- Job: the front landing feet, left and right, of a 230 g camera quadcopter. A similar pair stands at the rear.
- Datum: the centre line of the fuselage's flat underside, midway between two screw bosses. x is across, z is up.
- The underside is flat to x ±20, then rises steeply. The bosses at x ±6 take 1.4 mm thread-forming screws from below.
- The floor lies 7.6 mm below the underside.
- The feet must stand at least 60 mm apart over their outer edges.
- Load: an upright drop of 100 mm onto a hard floor, 0.23 J over four feet, so 0.06 J per foot, with no lasting bend.
- Outdoors, dry, 0 to 40 °C.
- 100,000 a year.

The feet have to absorb energy, so I make the pair one leaf spring in PA6, which bends far before it yields. The middle lies flat on the fuselage to x ±14. From there the leaf drops away and is 1 mm clear at x 20.6, which gives it room to flex. This stretch is solid, about 2.5 mm thick and 15 wide. For 0.06 J per foot I estimate about 50 MPa there, to be tested.

Outboard, the legs deepen to about 5 mm and reach the floor 69 mm apart. Solid, that depth would sink in moulding, so a pocket from below leaves side walls and a roof of 1.2 to 1.3 mm. It starts at x 21.2, beyond the stretch that bends most, and deepens gradually to x 24. It runs on to x 33.2 at the floor, which leaves an end wall of 1.3 mm. If it ended at x 30.7, the toe would be solid and 3.8 mm thick, and would sink too.

Pocket, screw holes and head recesses all open downward, so a plain two-part injection mould makes the piece. The screw heads bear on 1.2 mm of nylon.

The model, in CadQuery:

```python
"""Front legs. z counts up from the floor, so the fuselage's underside is at z 7.6; the screws are at y -34."""

import math
import cadquery as cq

WALL = 1.2
KEEL_Z = 7.6
LEGS = {"front": [(14, -41, -27, 5, KEEL_Z), (20.6, -42, -26, 4.2, 6.6), (23, -42, -26.5, 3.3, 8.2), (31, -41, -29, 0, 5.4), (34.5, -40, -31, 0, 3.6)],
        "rear": [(14, 23, 33, 5, KEEL_Z), (20.6, 23.5, 32.5, 4.2, 6.6), (23, 23.6, 32.4, 3.3, 8.2), (30, 24.3, 31.7, 0, 5.8), (33.5, 25, 31, 0, 4)]}
LEG_POCKET = (21.2, 24)  # where the pocket under each leg begins, and where it is at full depth
CLEAR = 1.6
SINK = 3.1
LEG_SCREWS, LEG_SEAT = {"front": (6, -34), "rear": (6, 28)}, 6.4


def along(table, at):
    """The value of a polyline table at a place."""
    (a, u), (b, v) = next((pair for pair in zip(table, table[1:]) if at <= pair[1][0]), table[-2:])
    return u + (v - u) * (at - a) / (b - a)


def slope(degrees):
    return math.tan(math.radians(degrees))


def facets(sections):
    """A ruled loft through polygons."""
    return cq.Solid.makeLoft([cq.Wire.makePolygon([cq.Vector(*p) for p in points], close=True) for points in sections], True)


def post(u, v, d, start, end, draft=0.7):
    """A core pin that is d across at its upper end and grows by its draft toward its start."""
    length = end - start
    if draft:
        return cq.Workplane(obj=cq.Solid.makeCone(d / 2 + length * slope(draft), d / 2, length, cq.Vector(u, v, start)))
    return cq.Workplane("XY", origin=(u, v, start)).circle(d / 2).extrude(length)


def leg_skin(rows):
    sections = []
    for x, y0, y1, z0, z1 in rows:
        edge = (z1 - z0) * 0.35
        sections.append([(x, y, z) for y, z in ((y0, z0), (y0 + 0.15, z1 - edge), (y0 + edge, z1), (y1 - edge, z1), (y1 - 0.15, z1 - edge), (y1, z0))])
    for section, way in ((sections[0], 1), (sections[-1], -1)):
        section[:] = [(x + way * (z - section[0][2]) * 0.2, y, z) for x, y, z in section]
    return cq.Workplane(obj=facets(sections))


def leg_rows(kind):
    return [*((-x, *rest) for x, *rest in reversed(LEGS[kind])), *LEGS[kind]]


def leg_room(kind):
    """The pocket under a leg; it deepens gradually, outboard of where the leg bends most, and runs on into the toe."""
    rows = LEGS[kind]
    stations = [(x, *(along([(row[0], row[k]) for row in rows], x) for k in range(1, 5))) for x in (*LEG_POCKET, rows[-2][0] - 0.5, rows[-1][0] - 1)]  # turns in just before the leg tapers to its toe, which keeps the walls even
    return leg_skin([(x, y0 + WALL, y1 - WALL, z0 - 1.5, z1 - WALL * 1.1 if k else z0 - 0.1) for k, (x, y0, y1, z0, z1) in enumerate(stations)])


kind = "front"

x, y = LEG_SCREWS[kind]
pair = leg_skin(leg_rows(kind))
for core in (leg_room(kind), post(x, y, CLEAR, 4, 9, 0), post(x, y, SINK, 4, LEG_SEAT, 2)):  # cored from below
    pair = pair.cut(core).cut(core.mirror("YZ"))

result = pair
```
